This part turns a person's pull into push on a shear's linkage. It pivots on an 18 mm journal, with a fixed frame plate 1 mm behind it that reaches 58 mm from the pivot. A 14 mm pin sits 47 mm from the pivot, 66° below the part's long axis, between two links 11.7 mm apart whose rear inner face is nearly level with the part's back. The user bolts on a handle 40 mm wide, with two M12 bolts 40 apart and its grip 1 m from the pivot, and pulls with up to 780 N toward the pin's side. The pin then sees up to 29 kN. It swings 100°, in dusty, unheated shops. Quantity is 3,000 a year.

Pivot, pin and handle lie in different planes, so one 20 mm plate of S355 is laser cut and milled in steps, all open to the side.

The boss keeps the full 20 mm for a bought wrapped bush, 18 × 20 × 20, pressed into a 20 mm bore: 29,000/(18 × 20) = 81 MPa. The ear is thinned to 11.5 mm to fit between the links. A 12 mm radius eases the bend in the wall of the step between them.

The handle lies in a seat 8 mm deep in the back. The seat starts 63 mm from the pivot, so the handle swings past the frame's 58 mm. An 11 mm rib is left on the side toward which the user pulls, and the handle bears on it instead of only on its bolts. The two M12 holes are 87 and 127 mm from the pivot.

At the inner handle hole, without counting the rib's extra thickness, 12 mm remain over a width of 51, less the hole: 780 × 913/4,600 = 155 MPa.

The model, in OpenSCAD:

```openscad
// Lever.

$fn = 96;

BLADE_T = 11.5;
CORNER_R = 3;
LEVER_T = 20;
LEVER_L = 146;
BOSS_R = 20;
LEVER_LEAN = 119;
CRANK = 47;
CRANK_ANGLE = 53;
EAR_R = 20;
STEP_END = 45;
STEP_R = 12;
SHANK_START = 63;
SHANK_SIDE = 31;
HANDLE_W = 40; // seat for a handle 40 wide
HANDLE_DEPTH = 8;
HANDLE_R = 10;
HANDLE_HOLES = [87, 127];
HANDLE_M = 12;
HANDLE_SINK = 14;
BUSH_D = 20;
LINK_BORE = 14;
EPS = 0.01;

function polar(length, angle) = length * [cos(angle), sin(angle)];
function bearing(v) = atan2(v.y, v.x);

// points counterclockwise from angle a to angle b, both included
function arc(centre, r, a, b) =
    let (n = ceil($fn * (b - a) / 360))
    [for (i = [0:n]) centre + polar(r, a + (b - a) * i / n)];

EAR_AT = polar(CRANK, CRANK_ANGLE - LEVER_LEAN);
KNEE = [STEP_END, -BOSS_R];
NOTCH = [SHANK_START, -SHANK_SIDE];
STEP_WALL = [KNEE + (NOTCH - KNEE) * 2, KNEE, [-1.5 * BOSS_R, -BOSS_R]];

module lever_blank() {
    ear_top = bearing(NOTCH - EAR_AT) - acos(EAR_R / norm(NOTCH - EAR_AT));
    side = bearing(EAR_AT) - 90;

    linear_extrude(LEVER_T)
        offset(r = CORNER_R) offset(r = -2 * CORNER_R) offset(delta = CORNER_R)
            polygon(concat(
                arc([0, 0], BOSS_R, 90, side + 360),
                arc(EAR_AT, EAR_R, side, ear_top),
                [NOTCH, [LEVER_L, -SHANK_SIDE], [LEVER_L, BOSS_R]]
            ));
}

// the ear is thinned from the front to fit between the links
module step() {
    fall = bearing(NOTCH - KNEE);
    knee_centre = KNEE + STEP_R * [tan(fall / 2), -1];

    translate([0, 0, BLADE_T])
        linear_extrude(LEVER_T)
            polygon(concat(
                [STEP_WALL[0]],
                arc(knee_centre, STEP_R, 90 + fall, 90),
                [STEP_WALL[2], [0, -2 * CRANK], [SHANK_START, -2 * CRANK]]
            ));
}

// the handle bears on the rib that is left
module seat() {
    translate([SHANK_START, -HANDLE_W / 2, -EPS])
        linear_extrude(HANDLE_DEPTH + EPS)
            offset(r = HANDLE_R) offset(delta = -HANDLE_R)
                square([LEVER_L, 2 * HANDLE_W]);
}

module hole(d) {
    translate([0, 0, -EPS])
        cylinder(d = d, h = LEVER_T + 2 * EPS);
}

module csk_hole(d, csk_d) {
    hole(d);
    // 90 degree countersink
    translate([0, 0, LEVER_T - csk_d / 2])
        cylinder(r1 = 0, r2 = csk_d / 2 + EPS, h = csk_d / 2 + EPS);
}

module lever() {
    difference() {
        lever_blank();
        step();
        seat();
        hole(BUSH_D);
        translate(EAR_AT) hole(LINK_BORE);
        for (x = HANDLE_HOLES)
            translate([x, 0]) csk_hole(HANDLE_M, HANDLE_SINK);
    }
}

lever();
```
